Small ball bearings in a toy robot's lifting arm need something to turn on: seven places on each robot, 70,000 a year. At each, the support is an anodised aluminium sheet 1.5 mm thick with a 4.2 mm hole, reached from its outer face. The bearing has a 5 mm bore and is 2.5 mm wide. Its inner ring is 5.7 mm across, and its outer ring begins at 7.4 mm. Its flange must stay about 1 mm or more off the sheet. An M3 by 5 screw with a 7 mm washer head keeps the bearing on. The arm has links on both sides, so no bearing may be clamped sideways. The load is 22 N across the axis, and the screw's tightening torque must not turn the part.

The screw should tighten on the post and never on the bearing. So the journal is 2.9 mm long for a bearing 2.5 mm wide, which leaves 0.4 mm of float. At 4.94 mm across it lets the bearing slip on.

A collar 6.2 mm across and 1.1 mm high seats on the sheet. It can touch the inner ring only, and it holds the flange clear. Below it a knurled shank, 4.45 mm over the crests, presses into the 4.2 mm hole and resists the screw's torque.

An M3 thread leaves less than 1 mm of wall in the journal, so I choose steel. The bending is slight: 22 N at 2.55 mm from the sheet gives about 10 N/mm² in the shank. At 70,000 a year cold heading suits this stepped shape. The post is then knurled, tapped through and nickel-plated.

CAD program (build123d, mm):

```python
"""Pivot post. Knurled shank, collar and bearing journal, tapped through. Origin: on the sheet's outer face."""

from build123d import *

M3 = 3
BEARING_BORE = 5
BEARING_W = 2.5
T = 1.5
POST_HOLE, POST_KNURL = 4.2, 0.25  # straight knurl of pitch 0.5; its crests bite even on the wide side of a punched hole
POST_COLLAR_D, POST_COLLAR_H, POST_EDGE = 6.2, 1.1, 0.3  # collar and screw head can touch only the bearing's inner ring
POST_PLAY, POST_FLOAT = 0.06, 0.4  # the bearings slide on the posts, so that the four links can't strain each other
POST_D, POST_L = BEARING_BORE - POST_PLAY, POST_COLLAR_H + BEARING_W + POST_FLOAT


def post_corners():
    """The post's outside, (radius, z), from the shank's end to the journal's."""
    shank, collar_r, journal = (POST_HOLE + POST_KNURL) / 2, POST_COLLAR_D / 2, POST_D / 2
    return [(POST_HOLE / 2 - 0.1, -T), (shank, POST_EDGE - T), (shank, 0), (collar_r, 0), (collar_r, POST_COLLAR_H), (journal, POST_COLLAR_H), (journal, POST_L - POST_EDGE), (journal - POST_EDGE, POST_L)]


with BuildPart() as post:
    with BuildSketch(Plane.XZ):
        Polygon((M3 / 2, -T), *post_corners(), (M3 / 2, POST_L), align=None)
    revolve(axis=Axis.Z)

result = post.part
```
